Spring balancers on a robot arm hang beside it on stub axles. Please design the stub; each robot has four, so 240 a year.

Measure from the face of the cast-iron pad that carries it. The pad is milled, 82 across, with at least 45 of iron behind. The balancer's eye turns on two taper roller bearings, 30 bore and 17 wide, set back to back with 6 between them. The middle of the pair lies 122 out from the pad. With its thin sealing rings, 31.8 in the bore, the stack measures 40.6. An end cap clamps it from outside, against a face on your part no more than 38 across.

The springs pull at right angles to the stub with up to 17 kN, and the pull rises and falls at every cycle of the arm. Flour dust all round.

17 kN at 122 is about 2.07 kN m on the pad, and it repeats for years, so the joint must never open. Six M10 screws of class 12.9 at 40 kN each keep the face shut up to about 2.7 kN m.

Their circle is 56. The 17 counterbores then just pass the 38 shoulder and leave 1.5 of wall in a 76 barrel, which fits the pad. The heads sink 11 into the barrel's outer end, and the long screws stretch enough to hold their preload. A 32 pilot, 12 long, centres the part.

The 30 journal starts 20.3 from the load: 17,000 x 20.3 / 2650 = 130 MPa in bending, which calls for 42CrMo4. In a sharp corner at the 38 shoulder, a pull that rises and falls for years can start a crack, so the journal runs into the shoulder with a ground radius of 0.8. It clears the sealing ring's 31.8 bore and the bearing's own corner of 1; the peak there is about 2.2 x 130 = 290 MPa, which the steel, quenched and tempered, bears. The journal ends 0.5 inside the bearing stack, so the cap clamps the stack and not the steel. An M12 thread in the end takes its screw.

It is turned from both ends; journal and pilot are ground.

The model, in FreeCAD:

```python
"""Trunnion."""

import math
import FreeCAD as App
import Part
from FreeCAD import Vector

BALANCER_Z = 322
SLIP = 0.03
FORK_FACE = 200
EYE_SHOULDER = 3
PIN_STEP = 38
TRUNNION_D = 76
TRUNNION_PILOT, TRUNNION_SEAT, TRUNNION_BOLT_R = 32, 12, 28
SHIELD_T = 0.3  # the sealing rings of the eyes
JOURNAL_FILLET = 0.8  # ground, at the shoulder; it clears the sealing ring's bore and the bearing's corner
UP = Vector(0, 0, 1)
PITCH = {12: 1.75}
CLEARANCE = {10: 11}
DRILL_POINT = 0.6  # height of a 118 degree point over its radius


def polar(r, angle):
    return Vector(r * math.cos(math.radians(angle)), r * math.sin(math.radians(angle)), 0)


def ring(r, count, z=0):
    return [Vector(0, 0, z) + polar(r, k * 360 / count) for k in range(count)]


def chamfered(profile):
    """The points of a half section (r, z); a third number chamfers that corner."""
    points = []
    for before, corner, after in zip(profile[-1:] + profile[:-1], profile, profile[1:] + profile[:1]):
        here = Vector(corner[0], 0, corner[1])
        if len(corner) > 2:
            for n in (before, after):
                points.append(here + (Vector(n[0], 0, n[1]) - here).normalize() * corner[2])
        else:
            points.append(here)
    return points


def spun(profile):
    """A half section turned about Z."""
    points = chamfered(profile)
    face = Part.Face(Part.makePolygon(points + points[:1]))
    return face.revolve(Vector(0, 0, 0), UP, 360)


def tapped(spot, thread, depth):
    r, core = thread / 2, (thread - PITCH[thread]) / 2
    end = depth + 2.5 * PITCH[thread]
    tool = spun([(0, 0), (r, 0), (r, -depth), (core, -depth), (core, -end), (0, -end - core * DRILL_POINT)])
    return tool.translated(spot)


EYE_BEARING_BORE, EYE_BEARING_WIDTH = 30, 17
CONE_Z = EYE_SHOULDER + EYE_BEARING_WIDTH + SHIELD_T
TRUNNION_REACH = BALANCER_Z - FORK_FACE
TRUNNION_END, BARREL_END = TRUNNION_REACH + CONE_Z - 0.5, TRUNNION_REACH - CONE_Z - 3
TRUNNION = [(0, -TRUNNION_SEAT), ((TRUNNION_PILOT - SLIP) / 2, -TRUNNION_SEAT, 1), ((TRUNNION_PILOT - SLIP) / 2, 0), (TRUNNION_D / 2, 0, 0.5), (TRUNNION_D / 2, BARREL_END, 0.5),
            (PIN_STEP / 2, BARREL_END), (PIN_STEP / 2, TRUNNION_REACH - CONE_Z), (EYE_BEARING_BORE / 2, TRUNNION_REACH - CONE_Z), (EYE_BEARING_BORE / 2, TRUNNION_END, 1), (0, TRUNNION_END)]

trunnion = spun(TRUNNION)
trunnion = trunnion.cut(tapped(Vector(0, 0, TRUNNION_END), 12, 26))
for spot in ring(TRUNNION_BOLT_R, 6, BARREL_END):
    trunnion = trunnion.cut(Part.makeCylinder(17 / 2, 11, spot, -UP))
    trunnion = trunnion.cut(Part.makeCylinder(CLEARANCE[10] / 2, BARREL_END + 1, spot, -UP))

shoulder = [e for e in trunnion.Edges if abs(e.CenterOfMass.z - (TRUNNION_REACH - CONE_Z)) < 0.1]
journal = min(shoulder, key=lambda e: e.Length)  # the shorter edge is the journal's
trunnion = trunnion.makeFillet(JOURNAL_FILLET, [journal])

result = trunnion
Part.show(result)
```
